When a robot's arm is jogged past its limits, its links must meet something softer than metal. The same pad is used at four places.

- Each seat is flat and at least 28 mm long, with one M4 thread in the middle, 10 mm deep. Two seats are at least 30 mm wide; the other two, on cast ears, taper from 28 to 26.6 mm. Screws are M4 × 12 with button heads 2.2 mm high.
- The other link must touch the pad 12 mm above the seat.
- Worst case: the elbow drive's 412 N m plus 99 N m of weight, at a lever of 78 mm, which is 6.6 kN.
- Metal must not touch metal under that load.
- Grease and dust may reach it. It must be replaceable with a hex key.
- 3,200 are needed a year, four for each robot.

Polyurethane gives way under the blow, springs back and stands grease. The pad is 30 × 28 mm, which overhangs the two narrower seats by no more than 1.7 mm a side, and is 12 mm thick, as the contact height requires. Spread over the flat of the face, less the screw's hole, 6.6 kN is about 9 MPa.

The screw is the danger: if the pad is squeezed down to its head, steel meets the moving link. So the counterbore is 8 mm wide and 7 mm deep. The head then lies 4.8 mm below the face, and 5 mm of polyurethane stays under it to hold the pad. The M4 × 12 screw still engages 7 mm of thread.

That depth is enough only for a hard grade. At 95 Shore A, with a modulus of about 44 MPa, 9 MPa squeezes the pad by a fifth, some 2.5 mm, and the link stays about 2 mm clear of the head. At 80 Shore A the pad would give about 5 mm, and the link would strike the head. So the strip must be 95 Shore A.

Strip of the right section is sawn to length, then drilled and counterbored. That needs no mould, and one shape serves all four places. The four edges along the strip have a 1 mm radius.

The model, in build123d:

```python
"""Buffer pad."""

import math
from functools import cache
from typing import NamedTuple
from build123d import *

class Holes(NamedTuple):
    """A pattern of holes in a face. kind: through, blind, ream, dowel (reamed blind), tap or tap through; head: (d,) countersunk, (d, depth) counterbored."""
    face: Plane
    at: list
    d: float
    depth: float
    kind: str = "through"
    head: tuple = ()
    fine: float = 0

    @property
    def pitch(self):
        return self.fine or COARSE[self.d]


class Seat(NamedTuple):
    """A stepped bore in a face: (diameter, depth, lead-in) for each step, from the mouth inward."""
    face: Plane
    steps: list


class Slot(NamedTuple):
    """A blind slot for a dowel. It points toward the pilot or dowel that centres the piece: its flanks clock, and its ends stay free."""
    face: Plane
    at: list
    wide: float
    depth: float
    toward: tuple


def upper(z, x=0, y=0):
    return Plane((x, y, z), (1, 0, 0), (0, 0, 1))


COARSE = {3: 0.5, 4: 0.7, 5: 0.8, 6: 1, 8: 1.25, 10: 1.5, 12: 1.75, 14: 2}
CLEAR = {3: 3.4, 4: 4.5, 5: 5.5, 6: 6.6, 8: 9, 10: 11, 12: 13.5, 14: 15.5}  # ISO 273
CENTRE = [(0, 0)]
DRILL_POINT = 0.3  # of the diameter
REAMING, PAST_REAMER = 0.2, 0.6  # the drill is so much smaller than the reamer, and goes so much deeper
SLOT_TRAVEL = 1
PAD = (30, 28, 12)
ON_FLOOR = (Align.CENTER, Align.CENTER, Align.MIN)


def outline(corners):
    """A face through corners (x, y); a third number rounds that corner."""
    points = [c[:2] for c in corners]
    turning = sum(a[0] * b[1] - a[1] * b[0] for a, b in zip(points, points[1:] + points[:1]))
    with BuildSketch() as sketch:
        Polygon(*(points if turning > 0 else points[::-1]), align=None)
        for x, y, radius in (c for c in corners if len(c) > 2):
            fillet(sketch.vertices().sort_by_distance((x, y, 0))[0], radius)
    return sketch.sketch


def turned(profile):
    """A body of revolution about Z through corners (r, z)."""
    with BuildPart() as part:
        revolve(Plane.XZ * outline(profile), Axis.Z)
    return part.part


def hole_profile(holes):
    r, deep = holes.d / 2, holes.depth
    if len(holes.head) == 2:
        mouth = [(holes.head[0] / 2, 0), (holes.head[0] / 2, -holes.head[1]), (r, -holes.head[1])]
    else:
        mouth = [(holes.head[0] / 2, 0), (r, r - holes.head[0] / 2)] if holes.head else [(r, 0)]
    if holes.kind in ("tap", "dowel"):
        core, floor = (r - holes.pitch / 2, deep + 2 * holes.pitch) if holes.kind == "tap" else (r - REAMING / 2, deep + PAST_REAMER)
        return [(0, 0), *mouth, (r, -deep), (core, -deep), (core, -floor), (0, -floor - 2 * core * DRILL_POINT)]
    return [(0, 0), *mouth, (r, -deep), (0, -deep - holes.d * DRILL_POINT * (holes.kind == "blind"))]


def seat_profile(seat):
    profile, top = [(0, 0)], 0
    for d, deep, lead in seat.steps:
        profile += [(d / 2 + lead, -top)] * bool(lead) + [(d / 2, -top - lead), (d / 2, -deep)]
        top = deep
    return profile + [(0, -top)]


def slot_outline(slot):
    (x, y), = slot.at
    with BuildSketch() as sketch:
        with Locations((x, y)):
            SlotCenterToCenter(SLOT_TRAVEL, slot.wide, rotation=math.degrees(math.atan2(y - slot.toward[1], x - slot.toward[0])))
    return sketch.sketch


def spots(holes, lift=0):
    """The place of each hole's mouth, or of a screw head that stands so far above it."""
    return [holes.face.location * Pos(x, y, lift) for x, y in holes.at]


def listed(features):
    return [f for item in features for f in (item if isinstance(item, list) else [item])]


def machine(*features):
    """Cuts seats, slots and patterns of holes into the part that is being built."""
    cutters = []
    for feature in listed(features):
        if isinstance(feature, Seat):
            cutters.append(feature.face * turned(seat_profile(feature)))
        elif isinstance(feature, Slot):
            cutters.append(extrude(feature.face * slot_outline(feature), -feature.depth, mode=Mode.PRIVATE))
        else:
            hole = turned(hole_profile(feature))
            cutters += [spot * hole for spot in spots(feature)]
    add(cutters, mode=Mode.SUBTRACT)


PAD_HOLE = Holes(upper(PAD[2]), CENTRE, CLEAR[4], PAD[2], head=(8, 7))


@cache
def make_buffer_pad():
    with BuildPart() as pad:
        Box(*PAD, align=ON_FLOOR)
        fillet(pad.edges().filter_by(Axis.Y), 1)
        machine(PAD_HOLE)
    return pad.part


result = make_buffer_pad()
```
